A serving robot's base needs a guard round its rear half, to keep toes out and carry a rubber switching edge. Datum: the floor under the middle of the drive axle.
- Base plate: rear rim of radius 180 mm about a point 72 mm behind the axle, 70 to 80 mm up. M4 threads at 75 mm height, straight back and 30° to each side.
- Front guard: overlaps this one outside at the axle, inner face 201.2 mm from the middle; one M4 clearance hole each side, 56 mm up.
- Wheel screws reach 195 mm from the middle.
- Skirt: two M6 screws with 25 mm pads, 88 mm up, 46° each side of straight back about the rim's centre.
- Switching edge: 25 mm high, from 20 mm above the floor; its 6 mm lead enters at the back.
- Hands grip the lower edge when the 63 kg robot is lifted.
- 50 a year.

At the axle, only 6.2 mm lies between the wheel screws and the front guard. A 3 mm steel strip fits there with 3 mm of air inside and 0.1 mm outside, and is stiff enough to lift by.

The strip is laser-cut flat, then rolled. It follows the plate's rim at 180.2 mm radius, runs through a 4 mm flat, and opens into a wider arc that passes the wheel and ends 7 mm ahead of the axle. That gives the front guard a lap to screw to. M4 is tapped straight into the lap: 3 mm holds four turns.

It stands from 20 to 80 mm above the floor. Two ears, 28 mm wide, rise to 102 mm and back the whole of each 25 mm skirt pad; M6 nuts are welded behind them. A 6.5 mm hole passes the lead. The lower edge has 0.4 mm chamfers for the hands, and powder coat keeps rust off a mopped floor.

The part in FreeCAD (millimetres):

```python
"""Rear ring."""

import math
import FreeCAD as App
import Part
from FreeCAD import Vector

SIDES = (1, -1)  # left, right
CLEAR = {3: 3.4, 4: 4.5, 5: 5.5, 6: 6.6, 8: 9}  # ISO 273 medium
SEAM, GLUE = 0.2, 0.1  # gap to the plate's rim; gap between the lap and the front guard
HEM_SCREW_Z = 88
HEM_SCREW_ANGLES = (134, 226)
PLATE_D, PLATE_Z, PLATE_T = 402, 70, 10
REAR_D, REAR_Y = 360, 72  # the plate's rear arc
PLATE_TOP = PLATE_Z + PLATE_T
RING_T = 3
RING_Z = 20
RING_EAR = (28, 102)
EDGE_H = 25
EDGE_LEAD_D = 6.5
FRONT_RING, REAR_RING = (0, PLATE_D / 2 + SEAM, 0, 92, (-50, 0, 50)), (REAR_Y, REAR_D / 2 + SEAM, 180, 63.5, (150, 180, 210))
RING_BREAK = 0.4  # chamfer on both sides of each ring's lower edge, which hands meet when the robot is lifted
RING_SCREW_Z = PLATE_Z + PLATE_T / 2
LAP_SCREW_Z = 56
FLANK_X = FRONT_RING[1] - RING_T - GLUE
FLANK_FLAT = 4
FLANK_LAP = 1.2
FLANK_TURN = 90 - REAR_RING[3]
FLANK_R = (FLANK_X - REAR_RING[1] * math.cos(math.radians(FLANK_TURN)) - FLANK_FLAT * math.sin(math.radians(FLANK_TURN))) / (1 - math.cos(math.radians(FLANK_TURN)))


def bearing_to(angle):
    """The level direction at so many degrees from straight ahead, toward the left hand."""
    return Vector(math.sin(math.radians(angle)), -math.cos(math.radians(angle)), 0)


def on_ring(arc, angle, z, out=0):
    """The plane that touches a ring of the base, so far outside its inner face."""
    y, radius = arc[:2]
    return App.Placement(Vector(0, y, z) + bearing_to(angle) * (radius + out), App.Rotation(Vector(0, 0, 1), bearing_to(angle)))


def hem_screw(angle):
    return on_ring(REAR_RING, angle, HEM_SCREW_Z, RING_T)


def pierce(shape, holes):
    return shape.cut([Part.makeCylinder(d / 2, 24, Vector(0, 0, -12)).transformed(place.toMatrix()) for place, d in holes])


LAP_SCREWS = [on_ring(FRONT_RING, s * 90, LAP_SCREW_Z, RING_T) for s in SIDES]


def ring_line(arc, flank=0, out=0):
    """A ring's face from above, so far outside its inner face: its arc and, at both ends, a flat and so many degrees of the flank."""
    y, radius, middle, half, _ = arc
    centre, up = Vector(0, y, 0), Vector(0, 0, 1)
    start, end = middle - half, middle + half
    bow = Part.makeCircle(radius + out, centre, up, start - 90, end - 90)
    if not flank:
        return [bow]
    first = centre + bearing_to(start) * (radius - FLANK_R) - bearing_to(start + 90) * FLANK_FLAT
    last = centre + bearing_to(end) * (radius - FLANK_R) + bearing_to(end + 90) * FLANK_FLAT
    head = Part.makeCircle(FLANK_R + out, first, up, start - 90 - flank, start - 90)
    tail = Part.makeCircle(FLANK_R + out, last, up, end - 90, end - 90 + flank)
    return [head, Part.makeLine(head.Vertexes[-1].Point, bow.Vertexes[0].Point), bow,
            Part.makeLine(bow.Vertexes[-1].Point, tail.Vertexes[0].Point), tail]


def ring_wall(arc, flank, bottom, top):
    """The upright wall on a ring's line, from one height to another."""
    inner, outer = ring_line(arc, flank), ring_line(arc, flank, RING_T)
    start = Part.makeLine(outer[0].Vertexes[0].Point, inner[0].Vertexes[0].Point)
    end = Part.makeLine(inner[-1].Vertexes[-1].Point, outer[-1].Vertexes[-1].Point)
    face = Part.Face(Part.Wire([*inner, end, *reversed(outer), start]))
    face.translate(Vector(0, 0, bottom))
    return face.extrude(Vector(0, 0, top - bottom))


arc = REAR_RING
flank = FLANK_TURN + FLANK_LAP
ears = HEM_SCREW_ANGLES
lap_hole = 4

ring = ring_wall(arc, flank, RING_Z, PLATE_TOP)
# both long sides of the lower edge, not its short ends
lower = [e for e in ring.Edges if e.BoundBox.ZMax < RING_Z + 0.01 and e.Length > RING_T + RING_BREAK]
ring = ring.makeChamfer(RING_BREAK, lower)

ear_half = math.degrees(RING_EAR[0] / 2 / arc[1])
ring = ring.multiFuse([ring_wall((*arc[:2], angle, ear_half, ()), 0, PLATE_TOP, RING_EAR[1]) for angle in ears]).removeSplitter()

ring = pierce(ring, [(on_ring(arc, arc[2], RING_Z + EDGE_H / 2), EDGE_LEAD_D), *((on_ring(arc, angle, RING_SCREW_Z), CLEAR[4]) for angle in arc[4]),
                     *((place, lap_hole) for place in LAP_SCREWS), *((hem_screw(angle), CLEAR[6]) for angle in ears)])

result = ring
Part.show(result)
```
